A horizontal drum, 340 across, hides the pivots at the front of an eye laser. Design the shell that closes its top.

Angles count from the top toward the rear about the drum's axis; x runs along it from the cabinet's middle, to the right as seen from the front.
- Two round formers, radius 167.7, carry the shell at x −36 to −16 and 218 to 238. Each has M4 threads at 52° and 68°, at x −26 and x 222.5.
- The front shell ends at −41.1°; the joint should be nearly closed. At the rear the cabinet's sloping cover hides everything past about 42°. Under it the former at x −36 to −16 runs on rearward out of the drum from 77°, so the shell must end by 74°.
- A ring that turns begins at x −99, a fixed one at x 229. Leave 2 to each.
- The microscope's post already stands when this shell goes on. It needs free passage from x 112 to 184 between the front edge and −28°, to x 199 up to −10°, and to x 204 up to 7°.

The shell carries only its own weight and a leaning hand. It is wiped daily. 250 a year.

The shape is part of a plain cylinder, so sheet that is cut flat and then rolled gives it without a mould. I use 2 mm aluminium 5052, which rolls well. The inside radius of 168 leaves 0.3 to the formers, which the screws draw shut where they sit, and the outside comes to the drum's 340.

It spans −40.9° to 74°, and x −97 to 227. The front joint is then 0.2° wide, about 0.6 mm, and the side seams are 2.

Since the post is already up, a closed hole would not pass over it. The passage is a notch open to the front edge, stepped from 72 to 87 to 92 wide, so no more of the drum is opened than the post needs.

Four M4 button screws hold the shell at 52° and 68°, toward the rear and away from the surgeon's view. The rims and the front edge are deburred before coating, because hands and cloths meet them.

CAD program (CadQuery, mm):

```python
"""Drum top. Notched for the microscope arm's post. The drum's axis runs along x at y 105, z 995; y points to the rear and z up."""

import math
import cadquery as cq

SEAM = 2
DRUM_Y, DRUM_Z, DRUM_R, DRUM_T = 105, 995, 170, 2
DRUM_SEAMS = (-298, -98, 228)
SHELL_ANGLES = (-163, -41, 74)
TOP_SHELL = (SHELL_ANGLES[1] + 0.1, SHELL_ANGLES[2])
PLATE_T = 20
PIVOT_X = -36
FORMER_R = DRUM_R - DRUM_T
POST_NOTCHES = (((112, 184), (-42, -27)), ((112, 199), (-28, -9)), ((112, 204), (-10, 7)))  # in the drum: x, and angles from its top
CLEARANCE = {3: 3.4, 4: 4.5, 5: 5.5, 6: 6.6, 8: 9}


def sin(degrees):
    return math.sin(math.radians(degrees))


def cos(degrees):
    return math.cos(math.radians(degrees))


def on_drum(radius, angle):
    """y and z of a point at that angle from the drum's top toward the rear."""
    return DRUM_Y + radius * sin(angle), DRUM_Z + radius * cos(angle)


BULKHEAD_X = (PIVOT_X, PIVOT_X + PLATE_T)
SHELL_SCREW_X = (sum(BULKHEAD_X) / 2, DRUM_SEAMS[2] - 5.5)
TOP_ANGLES = (52, 68)


def clearance_hole(d, x, angle):
    """A clearance hole's cutter, square to the drum."""
    plane = cq.Plane((x, *on_drum(DRUM_R + 0.5, angle)), (1, 0, 0), (0, sin(angle), cos(angle)))
    return cq.Workplane(plane).circle(CLEARANCE[d] / 2).extrude(-(DRUM_T + 1))


def sector(radii, angles, xs):
    """A part of a tube about the drum's axis."""
    start = cq.Plane((0, DRUM_Y, DRUM_Z), (0, sin(angles[0]), cos(angles[0])), (0, cos(angles[0]), -sin(angles[0])))
    return (
        cq.Workplane(start)
        .polyline([(radii[0], xs[0]), (radii[1], xs[0]), (radii[1], xs[1]), (radii[0], xs[1])])
        .close()
        .revolve(angles[1] - angles[0], (0, 0, 0), (0, -1, 0))
    )


MIDDLE_XS = (DRUM_SEAMS[1] + SEAM / 2, DRUM_SEAMS[2] - SEAM / 2)

shell = sector((FORMER_R + 0.02, DRUM_R + 0.02), TOP_SHELL, MIDDLE_XS)
for notch_xs, notch_angles in POST_NOTCHES:
    shell = shell.cut(sector((FORMER_R - 1, DRUM_R + 1), notch_angles, notch_xs))
for x in SHELL_SCREW_X:
    for angle in TOP_ANGLES:
        shell = shell.cut(clearance_hole(4, x, angle))

result = shell
```
